Two soft bellows in a row bend a finger from its back. This part joins them, and ties them to the cloth of a therapy glove.

- Bellows: soft PVC, on one axis, 17 mm across the folds. Their plain necks are 11 mm across and 3.2 mm long, and point toward each other. The folds of one end at 0 mm along the axis; those of the other begin at 7.5 mm.
- Cloth: 24 mm wide, centred under the axis, but on the little finger 4.5 mm to one side; its upper face is 12.5 mm below the axis. A butt seam crosses it at 3.75 mm and has to be bridged.
- Air passes between the bellows at -80 to +140 kPa, without leaks.
- Lift away from the cloth: 14 N, when the finger is fully curled.
- It must bend with the cloth, and have nothing hard or sharp for a hand to meet.

A year's output takes 160,000 of them, for rooms of 5 to 40 °C.

The joint has to be airtight and soft, so I mould it in soft PVC, which can be solvent-cemented to the bellows. A band 16 mm across, slimmer than the folds, has a socket in each end, 3.2 mm deep and 0.06 mm wider than the neck. Between them a shoulder 1.1 mm thick locates both necks and leaves a 9 mm hole for the air.

A post 4 mm wide and 5.3 mm long joins the band to a strip on the cloth. The 14 N lift puts 14 / 21 = 0.7 MPa on it. The strip is 1.2 mm thick, so a needle passes and it can bend. It is 15 mm wide, which on the little finger just reaches the cloth's edge, to be stitched along both sides of the post, and it bridges the seam. The band overhangs it by 0.5 mm on each side, so the band is pushed over on its soft post to let the needle reach each row.

The mould parts along the middle plane, with 0.6° of draft each way, and a core pin from each end forms the sockets.

The model, in CadQuery:

```python
"""End rail: one band, and no inlet cap.
The axis is Y, and Z points up from the cloth. The brief's 0 mm lies at Y = -13.5, and its 7.5 mm at Y = -21."""

import math
import cadquery as cq

FOLD_PITCH = 2.7
ROOT_D = 11
NECK_L = 3.2
BAND_D = 16
BAND_L = 7.5
BAND_EDGE = 0.8
AXIS_H, POST_W, POST_INSET, STRIP_W, STRIP_T, STRIP_R = 12.5, 4, 1.1, 15, 1.2, 2
SOCKET_PLAY, THROAT_D, LEAD_IN, RAIL_DRAFT = 0.06, 9, 0.3, 0.6
JOINT_FOLDS = 5

front = JOINT_FOLDS * FOLD_PITCH  # where the ribbed length ends, and the band begins
middle = -front - BAND_L / 2


def drafted(length, bottom, height, width):
    """A block about the middle of the band, drawn both ways from the parting plane."""
    return (
        cq.Workplane("YZ")
        .center(middle, bottom + height / 2)
        .rect(length, height)
        .extrude(width / 2, taper=RAIL_DRAFT)
        .mirror("YZ", union=True)
    )


# The foot of the rail, which is stitched to the cloth along both edges
strip = (
    drafted(BAND_L - 2 * POST_INSET, -AXIS_H, STRIP_T, STRIP_W)
    .faces("<X or >X")
    .edges("|Z")
    .fillet(STRIP_R)
)

# The band, on its short post
lean = BAND_D / 2 * math.tan(math.radians(RAIL_DRAFT))
band = (
    cq.Workplane("XZ", origin=(0, lean - front, 0))
    .circle(BAND_D / 2)
    .extrude(BAND_L + 2 * lean)
    .faces("<Y or >Y")
    .edges()
    .fillet(BAND_EDGE)
    .intersect(drafted(BAND_L, -BAND_D, 2 * BAND_D, 2 * BAND_D))
)
post = drafted(BAND_L - 2 * POST_INSET, STRIP_T / 2 - AXIS_H, AXIS_H - ROOT_D / 2, POST_W)

# The bore: a lead-in and a seat for a neck at each end, and the throat between them
r = (ROOT_D + SOCKET_PLAY) / 2
mouth = BAND_L / 2
socket = [
    (0, mouth + 1),
    (r + LEAD_IN, mouth + 1),
    (r + LEAD_IN, mouth + SOCKET_PLAY),
    (r, mouth - LEAD_IN),
    (r, mouth - NECK_L),
    (THROAT_D / 2, mouth - NECK_L),
]
bore = (
    cq.Workplane("XY", origin=(0, middle, 0))
    .polyline(socket + [(x, -y) for x, y in reversed(socket)])
    .close()
    .revolve(360, (0, 0, 0), (0, 1, 0))
)

result = strip.union(band).union(post).cut(bore)
```
